This part joins a pool cleaner's foot to its body and leads water into a cartridge. Datum: the floor under the foot's axis, x toward the hose, z up.

Requirements:
- The cartridge's nose, 46 mm across, slides in and turns on an axis that rises 45° toward the hose from z = 31. It ends 12 mm along that axis; a rubber inlet, up to 45.6 mm across, stands out of it to 6 mm.
- Foot pad below: bore 88.8 mm, inward lip 82.4 mm across from z = 27.6 to 30.8, four gaps 28.6 mm wide. It turns 45° home. Its 144 mm flange tops out at z = 32.8.
- Ballast ring 141 × 92 × 5 mm lies on that flange.
- Body bosses joined by 3.5 mm screws, 7 mm (−y) and 10.6 mm (+y) across, are 2 mm apart about y = 0, at (x, z) = (−29.7, 66.4) and (66.8, 51.9). Its sole is at z = 43.3, falling 1.5° toward the hose.
- A snag pulls the foot down with 60 N, 54 mm to one side.
- Pool water; 20,000 a year.

A slanting socket on a flat flange would normally need a slanting core. Here the socket's upper half ends where its lower half begins, at x = 10, so an injection mould that opens vertically forms both. The grooves above the claws and the cups in the lugs take slides. The material is ASA, with 2.5 mm walls.

The socket's bore is 46.6 mm, 0.6 mm over the nose, and its lower half widens as a funnel to catch the cartridge.

Four claws, 28 mm wide and 88.2 mm across, hook 2.9 mm under the foot's lip. With the foot levering on its far edge, the snag puts 60 × 126/115, about 66 N, on one claw: 0.9 MPa over about 77 mm². Three ribs carry each claw, and they are its weak section: together 7.2 mm wide and 2.35 mm thick, with the load 2.9 mm outside their middle. That makes 66 × 2.9/6.6 in bending and 66/17 in tension, about 33 MPa. ASA yields at 40 to 50 MPa, so they hold, with little to spare.

Eight ribs under the flange hold the ballast down and centre it. Two lugs, 4.4 mm thick at the root, rise to the body's bosses. Cups in both sides leave a 2 mm floor for the bosses to squeeze, and draw the body down onto four small pads.

The model, in CadQuery:

```python
"""Base, placed from the brief's datum.

s runs up the socket's slanting axis, here the pipe's, from z = 31; v runs square to it and up, in the plane y = 0; w runs toward -y.
The shell is the cleaner's body, and its near side is at -y.
"""

import math
import cadquery as cq

AXIS_Z, TILT = 31, 45
WALL, LEAD = 2.5, 0.6
DRAFT, CORE_DRAFT = 1.0, 0.55
SOLE_Z, SOLE_SLOPE = 43.3, 1.5
FRONT_LUG, REAR_LUG = (4, 46), (62, -32.5)
BOSS_D = 7
WELL_BOSS_D = 10.6
CLEARANCE_D = 3.8
LUG_T = 4.4
LUG_R = 7.5
CUP_FLOOR, CUP_PLAY, CUP_FLARE = 2, 0.05, 10
BALLAST_BORE = 92
BALLAST_T = 5
BASE_D, BASE_Z, BASE_EDGE_Z, BASE_TOP_Z, BASE_R = 152, 31, 40.2, 42.2, 3.5
BASE_FLAT_R = 32
BASE_SEAM_ANGLE, BASE_SEAM_W, BASE_SEAM_DEEP = 65, 0.8, 0.4
SKIRT_D, SKIRT_Z = 82, 24.5
SOCKET_D, SOCKET_TO, SOCKET_LEAD, SOCKET_LEAD_L = 52, 21, 1.2, 3.3
FUNNEL_TO, FUNNEL_FLARE = 45, 2.4
SHUT_X, SHUT_LEAN = 10, 3  # the socket's hood ends where its trough begins, so that it needs no slanting core
BASE_RIBS, BASE_RIB_T, BASE_RIB_R = 8, 1.4, 66
RESTS, REST_L, REST_W = [(-32, 10), (58, 12)], 10, 3  # the shell's sole bears on them, at (x, +-y)
CLAWS, CLAW_D, CLAW_W, CLAW_TOP_Z, CLAW_RIB_T = 4, 88.2, 28, 27.5, 2.4
FOOT_TOP_Z = 32.8
CHAMBER_D = 46
NOSE_PLAY = 0.6


def slope(degrees):
    return math.tan(math.radians(degrees))


SHELL = cq.Plane((0, 0, AXIS_Z), xDir=(1, 0, slope(TILT)), normal=(0, -1, 0))


def in_product(s, v=0, w=0):
    return SHELL.toWorldCoords((s, v, w))


def turned(*corners):
    """A solid of revolution about Z, from (diameter, height) corners."""
    section = cq.Workplane("XZ").polyline([(d / 2, z) for d, z in corners]).close()
    return section.revolve(360, (0, 0, 0), (0, 1, 0))


def on_pipe(*corners):
    """A solid of revolution about the pipe's axis, from (diameter, s) corners."""
    section = cq.Workplane(SHELL).polyline([(s, -d / 2) for d, s in corners]).close()
    return section.revolve(360, (0, 0, 0), (1, 0, 0))


def flared_block(x, z, length, width, height, draft):
    """A block centred on (x, 0) that stands on z and widens all round as it rises."""
    growth = 2 * height * slope(draft)
    return (
        cq.Workplane("XY", origin=(x, 0, z))
        .rect(length, width)
        .workplane(offset=height)
        .rect(length + growth, width + growth)
        .loft(ruled=True)
    )


def all_round(part, count, start=0):
    """Copies of a part, evenly spaced about Z."""
    copies = [part.rotate((0, 0, 0), (0, 0, 1), start + k * 360 / count) for k in range(count)]
    whole = copies[0]
    for copy in copies[1:]:
        whole = whole.union(copy)
    return whole


def cups(place):
    """What is sunk into a lug: the near boss's cup, the far boss's cup and the screw's hole."""
    depth = LUG_T - CUP_FLOOR / 2
    sunk = cq.Workplane("XZ", origin=in_product(*place)).circle(CLEARANCE_D / 2).extrude(CUP_FLOOR / 2, both=True)
    for d, side in ((BOSS_D, 1), (WELL_BOSS_D, -1)):
        r = (d + CUP_PLAY) / 2
        cup = cq.Solid.makeCone(
            r, r + depth * slope(CUP_FLARE), depth, in_product(*place, side * CUP_FLOOR / 2), cq.Vector(0, -side, 0)
        )
        sunk = sunk.union(cq.Workplane(obj=cup))
    return sunk


def base_dome(wall, bottom):
    """The flange as a solid, or with a wall the room under it."""
    r, edge = BASE_D / 2 - wall, BASE_EDGE_Z - wall
    crown = BASE_TOP_Z - BASE_EDGE_Z
    top = r - (edge - BASE_Z) * slope(3)
    section = (
        cq.Workplane("XZ")
        .moveTo(0, bottom)
        .lineTo(0, edge + crown)
        .lineTo(BASE_FLAT_R, edge + crown)
        .tangentArcPoint((top, edge), relative=False)
        .lineTo(r + (BASE_Z - bottom) * slope(3), bottom)
        .close()
    )
    corner = section.vertices(cq.selectors.NearestToPointSelector((top, 0, edge))).vals()
    rounded = section.val().fillet2D(BASE_R - wall, corner)
    return cq.Workplane("XZ").add(rounded).toPending().revolve(360, (0, 0, 0), (0, 1, 0))


def base_lug(place, start, end):
    """A web in the plane y = 0 that rises from the flange to one of the shell's screws."""
    eye = in_product(*place)
    root = BASE_EDGE_Z - BASE_R
    reach, rise = LUG_R * math.cos(math.radians(10)), LUG_R * math.sin(math.radians(10))
    web = (
        cq.Workplane("XZ")
        .moveTo(start, root)
        .lineTo(eye.x - reach, eye.z + rise)
        .threePointArc((eye.x, eye.z + LUG_R), (eye.x + reach, eye.z + rise))
        .lineTo(end, root)
        .close()
        .extrude(LUG_T, both=True)
    )
    drafted = cq.Workplane("XY", origin=(0, 0, root)).rect(BASE_D + 20, LUG_T).extrude(40, taper=CORE_DRAFT)
    return web.intersect(drafted)


def base_rests():
    """Four pads that the shell's sole is drawn down onto as the bosses enter their cups."""
    # the sole slopes along x, and its draft lifts it toward the near side
    sole = cq.Plane((0, 0, SOLE_Z), xDir=(1, 0, -slope(SOLE_SLOPE)), normal=(slope(SOLE_SLOPE), slope(DRAFT), 1))
    pads = (
        cq.Workplane("XY", origin=(0, 0, BASE_EDGE_Z))
        .pushPoints([(x, -y) for x, y in RESTS])
        .rect(REST_L, REST_W)
        .extrude(SOLE_Z, taper=DRAFT)
        .intersect(cq.Workplane(sole).rect(300, 300).extrude(-50))
    )
    return pads.mirror("XZ", union=True)


SHUT = cq.Plane((SHUT_X, 0, AXIS_Z + SHUT_X * slope(TILT)), xDir=(0, 1, 0), normal=(1, 0, slope(SHUT_LEAN)))
SHUT_S = math.hypot(SHUT_X, SHUT_X * slope(TILT))


def socket_hood(d):
    """The socket's upper half as a solid, d across."""
    whole = on_pipe((0, -30), (d, -30), (d, SOCKET_TO), (0, SOCKET_TO))
    return whole.intersect(cq.Workplane(SHUT).rect(200, 200).extrude(-200))


def socket_trough(d, start=SHUT_S):
    """Its lower half likewise, which opens toward the hose as a funnel."""
    return on_pipe((0, start), (d, start), (d, SOCKET_TO), (d + FUNNEL_FLARE, FUNNEL_TO), (0, FUNNEL_TO))


def base_skirt():
    """The skirt that centres the foot. It bulges out in four lobes, and what a groove leaves of their lower ends are the bayonet's claws."""
    top, bore, window = BASE_EDGE_Z, SKIRT_D - 2 * WALL, (CLAW_W - 3 * CLAW_RIB_T) / 2
    height = top - SKIRT_Z
    growth = 2 * height * slope(DRAFT)
    lobe = flared_block(CLAW_D / 2, SKIRT_Z, CLAW_D - SKIRT_D + 2 * WALL, CLAW_W, height, DRAFT)
    skirt = (
        all_round(lobe, CLAWS)
        .intersect(turned((SKIRT_D - WALL, SKIRT_Z), (CLAW_D, SKIRT_Z), (CLAW_D + growth, top), (SKIRT_D - WALL - growth, top)))
        .cut(turned((bore, CLAW_TOP_Z), (BASE_D, CLAW_TOP_Z), (BASE_D, BASE_Z), (bore, BASE_Z)))
        .union(turned((bore + 0.3, SKIRT_Z), (SKIRT_D - 2 * LEAD - 0.2, SKIRT_Z), (SKIRT_D - 0.1, SKIRT_Z + 2 * LEAD), (SKIRT_D + 0.2, top), (bore, top)))
    )
    # the lobes are cored from inside, between three ribs that carry each claw
    cores = (
        cq.Workplane("XY", origin=(SKIRT_D / 2, 0, SKIRT_Z))
        .rarray(1, window + CLAW_RIB_T, 1, 2)
        .rect(4 * WALL, window)
        .extrude(height, taper=DRAFT)
    )
    limit = turned((0, SKIRT_Z), (SKIRT_D + 1, SKIRT_Z), (SKIRT_D + 1 - growth, top), (0, top))
    return skirt.cut(all_round(cores, CLAWS).intersect(limit))


under, bore = BASE_EDGE_Z - 1, CHAMBER_D + NOSE_PLAY
parting = cq.Workplane("XY", origin=(0, 0, under + 1.5)).rect(300, 300)
hood = (
    socket_hood(SOCKET_D)
    .cut(on_pipe((0, SOCKET_TO - SOCKET_LEAD_L), (bore - 0.2, SOCKET_TO - SOCKET_LEAD_L), (bore + 2 * SOCKET_LEAD, SOCKET_TO), (0, SOCKET_TO)))
    .intersect(cq.Workplane("XY", origin=(0, 0, under + 1.5)).rect(300, 300).extrude(100))
)
trough = socket_trough(SOCKET_D).intersect(parting.extrude(-100))

bar = cq.Workplane("XY").box(BASE_D / 2, BASE_SEAM_W, 50, centered=(True, True, False)).translate((BASE_D / 2, 0, 0))
seams = (
    bar.rotate((0, 0, 0), (0, 0, 1), -BASE_SEAM_ANGLE)
    .union(bar.rotate((0, 0, 0), (0, 0, 1), BASE_SEAM_ANGLE))
    .cut(base_dome(BASE_SEAM_DEEP, BASE_Z - 2))
)

room = base_dome(WALL, BASE_Z - 1)
# ribs that hold the ballast down, with tapered ends that centre it
for z, reach, taper in ((FOOT_TOP_Z + BALLAST_T, BASE_RIB_R, DRAFT), (FOOT_TOP_Z + LEAD, BALLAST_BORE / 2 - 0.3, 3)):
    root = SKIRT_D / 2 - 1
    rib = flared_block((root + reach) / 2, z, reach - root, BASE_RIB_T, BASE_TOP_Z - z, taper)
    room = room.cut(all_round(rib, BASE_RIBS, 180 / BASE_RIBS))

result = (
    base_dome(0, BASE_Z)
    .union(base_lug(FRONT_LUG, -41.5, -21))
    .union(base_lug(REAR_LUG, 57, 75.3))
    .cut(room)
    .cut(seams)
    .union(base_rests())
    .union(base_skirt())
    .union(hood)
    .union(trough)
    .cut(socket_trough(bore, -30))
    .cut(cups(FRONT_LUG))
    .cut(cups(REAR_LUG))
)
```
